Between a motor frame's flat top and the cast pedestal of its power connector, coolant must be kept out of a joint that closes to a gap of 0.8 mm. From the connector's centre the pedestal's foot is 42 mm wide and runs from 21 mm in front to 30.5 mm behind, with M3 screws at 14.68 mm each way; the front two pass through 6 mm serrated washers that must touch bare metal on both sides. Inside, an earth terminal with an 8 mm screw head sits 4 mm to the side and 3 mm in front, and leads rise through a 17 x 12 mm slot centred 18.5 mm behind, under a duct 19.5 mm wide that ends at 26 mm. One goes into each of 20,000 motors a year.

Nitrile stands the coolant's oil, and 1 mm sheet pressed to 0.8 mm gives 20% squeeze. A steel-rule die cuts it flat in one stroke, which is cheap to tool.

The rim follows the pedestal's foot. The front holes are 6.4 mm, so the serrated washers bite metal and no rubber creeps under them. The rear holes are 3.4 mm, plain clearance for M3.

The window is the part that needs thought. At the duct's full 19.5 mm, only 1.7 mm of rubber would remain inside each washer hole, and the gasket would tear in handling. So the window narrows to 16.5 mm there, which leaves 3.2 mm. It still clears the earth screw's head, and it widens again towards the lead slot. Outside the washer holes 3.1 mm remains to seal. Behind the slot the window ends with the duct at 26 mm, leaving a 4.5 mm band.

CAD program (build123d, mm):

```python
"""Pedestal gasket."""

from build123d import *

GASKET_T = 1
CLEARANCE = {2.5: 2.7, 3: 3.4, 4: 4.5, 5: 5.5, 6: 6.6, 8: 9}
LEAD_SLOT_L = 12
LEAD_SLOT_AT = 98
PAD_W = 42
POWER_AT = 79.5
MS_HOLES = 29.36
PEDESTAL_W = PAD_W
FOOT_END = 110 - POWER_AT
DUCT_W = 19.5
EARTH_WINDOW_W = 16.5
BOND_WASHER_D, BOND_WASHER_PLAY = 6, 0.4
MS_CORNERS = [(x * MS_HOLES / 2, y * MS_HOLES / 2) for x, y in ((-1, -1), (1, -1), (1, 1), (-1, 1))]


def rounded_outline(corners, z=0):
    """A face from corners (x, y, radius)."""
    with BuildSketch(Plane.XY.offset(z)) as outline:
        Polygon(*[c[:2] for c in corners], align=None)
        for x, y, radius in corners:
            if radius:
                fillet(outline.vertices().sort_by_distance((x, y, 0))[0], radius)
    return outline.sketch


def box_corners(half_width, start, stop, radius):
    return [(-half_width, start, radius), (half_width, start, radius), (half_width, stop, radius), (-half_width, stop, radius)]


DUCT_END = LEAD_SLOT_AT + LEAD_SLOT_L / 2 + 1.5 - POWER_AT
BOND_HOLES, PLAIN_HOLES = MS_CORNERS[:2], MS_CORNERS[2:]


def pedestal_gasket_outlines():
    """Corners (x, y, radius) of the rim and of the window, which is narrower between the bonding washers. It lies on the frame alone."""
    half = PEDESTAL_W / 2
    side = [(EARTH_WINDOW_W / 2, 4 - half, 3), (EARTH_WINDOW_W / 2, -5, 1), (DUCT_W / 2, 0, 1), (DUCT_W / 2, DUCT_END, 3)]
    return box_corners(half, -half, FOOT_END, 2.2), [*side, *[(-x, y, r) for x, y, r in reversed(side)]]


rim, window = (rounded_outline(corners) for corners in pedestal_gasket_outlines())
with BuildPart() as gasket:
    extrude(rim, amount=GASKET_T)
    extrude(window, amount=GASKET_T, mode=Mode.SUBTRACT)
    with Locations(*PLAIN_HOLES):
        Hole(CLEARANCE[3] / 2)
    with Locations(*BOND_HOLES):
        Hole((BOND_WASHER_D + BOND_WASHER_PLAY) / 2)

result = gasket.part
```
